At the top of a toy robot's helmet sits an infrared receiver that looks straight up, and this panel must cover it, look black, and bring it light from all round. With the receiver's body face as datum, the body is 7 mm across the robot, 6.2 mm fore and aft and 4 mm deep, with a 4.6 mm lens rising 1 mm. The helmet's opening, measured 1.8 mm below the datum, is 17 mm long with ends that lean outward 20 degrees going up, and 14.2 mm wide in the middle, narrowing 2 degrees a side toward front and rear; the helmet is 1.5 mm thick and domed, its outside 2.8 mm above the datum in the middle and 1.25 mm above it 9.5 mm to front and rear, with a crest 0.7 mm higher in front of and behind the opening but not beside it, and its two halves close from front and back. Expect knocks and 900 mm drops, and 200,000 a year.

Polycarbonate can be coloured black to the eye yet stay clear to infrared, and it takes knocks. The panel is moulded 2.2 mm thick, level with the crest. Its underside is frosted by the mould's core, so light from any side is scattered down onto the receiver.

No screw or clip is needed. The ends lean with the opening, so the panel cannot fall in. Two walls under it run 19 mm across, about 2.5 mm past the opening on each side, and catch beneath the helmet, so it cannot lift out. It is laid in one half and trapped by the other; its tapered sides also help to line the halves up.

The same two walls form the front and back of the receiver's pocket, 7.1 x 6.3 mm at its roof and 1.8 mm deep, where the receiver is glued. A smaller recess above leaves 0.2 mm over its lens.

Without draft, the walls, the pocket, the recess above it and the panel's long sides would drag on the mould, most of all on its core. They have 1 degree, about 0.05 mm over the walls' 3 mm. The walls thin downward to 1.2 mm at their feet, or 1.1 mm along the pocket, and the pocket and recess widen downward, so the receiver still fits at the pocket's roof. The panel's sides close in upward, because the walls jut out below them; this leaves a gap of 0.12 to 0.17 mm on each side. Frosted upright faces would need more draft, so the frost is kept to the panel's underside and the recess's roof, and the core's upright faces are polished.

The model, in CadQuery:

```python
"""Crown. Black to the eye and clear to infrared; its frosted underside scatters the light from all round down onto the receiver.

X runs across the robot, Y up and Z forward from the seam of the helmet's halves; the receiver's body face, the datum, lies at Y = 133.4.
"""

import math
import cadquery as cq

WALL = 1.5
RIB = 1.2
DRAFT = 1
SLIP = 0.1
HEAD = [(0, 108.5), (11, 109.3), (17, 113.5), (19.2, 120), (17.8, 127.5), (13.3, 134), (6.5, 135.9), (0, 136.2)]
HEAD_FOCUS = 114
NAPE_LEVELS = ((0, 1, 1), (5, 0.98, 0.98), (9.5, 0.92, 0.93), (13, 0.79, 0.81), (15.3, 0.6, 0.63), (16.4, 0.38, 0.42))  # depth, share of width and height
CREST, CREST_RISE = [(4, 127.3), (7, 133), (7, 140)], 0.7
CROWN_Y, CROWN_Z, CROWN_LEAN = 131.6, 8.4, 20  # the crest's top panel: its foot, and its half length there
RECEIVER = (6.2, 7, 5)
RECEIVER_Y = 134.4


def tan(degrees):
    return math.tan(math.radians(degrees))


def flipped(points):
    return [(-x, y) for x, y in reversed(points)]


def both(half):
    """A whole outline from its right half."""
    return [*half, *(p for p in flipped(half) if p[0])]


def beside(before, point, after, by):
    """A corner of a line, moved to the line's left."""
    a = (cq.Vector(*point) - cq.Vector(*before)).normalized()
    b = (cq.Vector(*after) - cq.Vector(*point)).normalized()
    way = (a + b) * (by / (1 + a.dot(b)))
    return point[0] - way.y, point[1] + way.x


def inset(points, by):
    following = [*points[1:], points[0]]
    turn = math.copysign(1, sum(a[0] * b[1] - a[1] * b[0] for a, b in zip(points, following)))
    return [beside(a, p, b, by * turn) for a, p, b in zip([points[-1], *points], points, following)]


def curve(points, z, like):
    """A smooth closed line; curves that are lofted together take their spacing from one outline."""
    steps = [math.dist(a, b) for a, b in zip(like, [*like[1:], like[0]])]
    spline = cq.Edge.makeSpline(
        [cq.Vector(x, y, z) for x, y in points],
        periodic=True,
        parameters=[sum(steps[:k]) for k in range(len(steps) + 1)],
    )
    return cq.Wire.assembleEdges([spline])


def head_body(levels, wall=0):
    outline, top = both(HEAD), levels[-1][0]
    level = lambda sx, sy: inset([(x * sx, HEAD_FOCUS + (y - HEAD_FOCUS) * sy) for x, y in outline], wall)
    curves = [curve(level(sx, sy), z - wall * (z / top) ** 2, outline) for z, sx, sy in levels]
    return cq.Workplane(obj=cq.Solid.makeLoft(curves))


def crown_room():
    """The crown's place in the crest: a keystone between the helmet's halves, which it keeps in line; its long sides close in upward."""
    (x, _), rise = CREST[1], CREST[-1][1] - CROWN_Y
    side = lambda up, z: x - up * tan(DRAFT) - z * tan(2 * DRAFT)
    outline = lambda up, z: both([(side(up, z), -z), (side(up, 0), 0), (side(up, z), z)])
    return (
        cq.Workplane("XZ", origin=(0, CROWN_Y, 0))
        .polyline(outline(0, CROWN_Z)).close()
        .workplane(offset=-rise)
        .polyline(outline(rise, CROWN_Z + rise * tan(CROWN_LEAN))).close()
        .loft(ruled=True)
    )


def crown_half(depth):
    """Half of the crown's place, up to this depth under the helmet's face."""
    return head_body(NAPE_LEVELS, depth).intersect(crown_room())


def upright(across, along, y0, y1, z=0):
    """An oblong at height y0 that widens to y1 with its draft."""
    growth = 2 * abs(y1 - y0) * tan(DRAFT)
    return (
        cq.Workplane("XZ", origin=(0, y0, z))
        .rect(across, along)
        .workplane(offset=y0 - y1)
        .rect(across + growth, along + growth)
        .loft(ruled=True)
    )


width, length, _ = RECEIVER
# these faces are polished, only the panel's underside and the recess's roof are frosted
crown = crown_half(-CREST_RISE).cut(head_body(NAPE_LEVELS, WALL))

# the receiver's pocket; two of its walls reach on under the helmet and keep the crown down
rib = upright(2 * CREST[1][0] + 5, RIB, CROWN_Y, CREST[-1][1], z=(width + RIB) / 2)
block = upright(length + 2 * RIB, width + RIB, CROWN_Y, CREST[-1][1])
crown = (
    crown
    .union(rib.intersect(crown_half(WALL / 2)))
    .union(rib.intersect(head_body(NAPE_LEVELS, WALL + SLIP)))
    .union(block.intersect(crown_half(WALL / 2)))
    .mirror("XY", union=True)
    .cut(upright(length + SLIP, width + SLIP, RECEIVER_Y - 1, CROWN_Y))
    .cut(upright(length - 1.4, width - 1, RECEIVER_Y + 0.2, CROWN_Y))
)

result = crown
```
